A camera pod hangs from a round ball mount, and this piece carries the load between the two. Take the pod's machined deck as z 0 and the mount's axis as centre. The mount is a 92 mm disc with four M6 screws at (±25, ±25), which reach down into threads in the deck. A sheet-metal sunshade lies in between: its top is at z 11 and it has a 70 mm square opening round the axis. Neither the mount nor your piece may touch it, since the shade must stay out of the load path.

Worst loads are 380 N of pull, and a tipping moment of 70 N m when a cane catches the pod's antenna. Outdoors, with mud and vibration; the screws must stay tight. We need 100 a year.

The joint has to be metal on metal, or the screws lose their tension as something soft creeps. So this is a solid plate of 6061-T6, 12 mm thick, which lifts the disc 1 mm over the shade. A 66 mm square with 8 mm corners leaves 2 mm to the opening on each side.

A wide foot keeps the screw loads low. Tipped about its edge, 33 mm from the centre, the far pair of screws lies 58 mm away and takes about 600 N each from 70 N m, little for an M6.

Rolled plate is already flat and parallel, so only the outline and a 40 mm bore are cut, by laser. The bore saves 41 g and leaves 12 mm of metal between itself and each screw hole. The four 6.6 mm holes are drilled in a jig, square to the faces. Tumbling and black anodising finish it.

The model, in FreeCAD:

```python
"""Ball spacer. Stands on the housing's deck and holds the ball base 1 mm over the hood."""

import FreeCAD as App
import Part
from FreeCAD import Vector

CLEARANCE = {2: 2.4, 3: 3.4, 4: 4.5, 5: 5.5, 6: 6.6, 8: 9}
SPACER, SPACER_R, SPACER_T, SPACER_BORE = (66, 66), 8, 12, 40
BASE_SCREWS = [(x, y) for x in (-25, 25) for y in (-25, 25)]


def drilled(shape, points, d, depth):
    holes = [Part.makeCylinder(d / 2, depth, Vector(x, y, 0)) for x, y in points]
    return shape.cut(holes)


def rounded(size, radius, height):
    width, length = size
    box = Part.makeBox(width, length, height, Vector(-width / 2, -length / 2, 0))
    corners = [e for e in box.Edges if abs(e.tangentAt(e.FirstParameter).z) > 0.9]
    return box.makeFillet(radius, corners)


spacer = rounded(SPACER, SPACER_R, SPACER_T)
spacer = spacer.cut(Part.makeCylinder(SPACER_BORE / 2, SPACER_T))
spacer = drilled(spacer, BASE_SCREWS, CLEARANCE[6], SPACER_T)

result = spacer
Part.show(result)
```
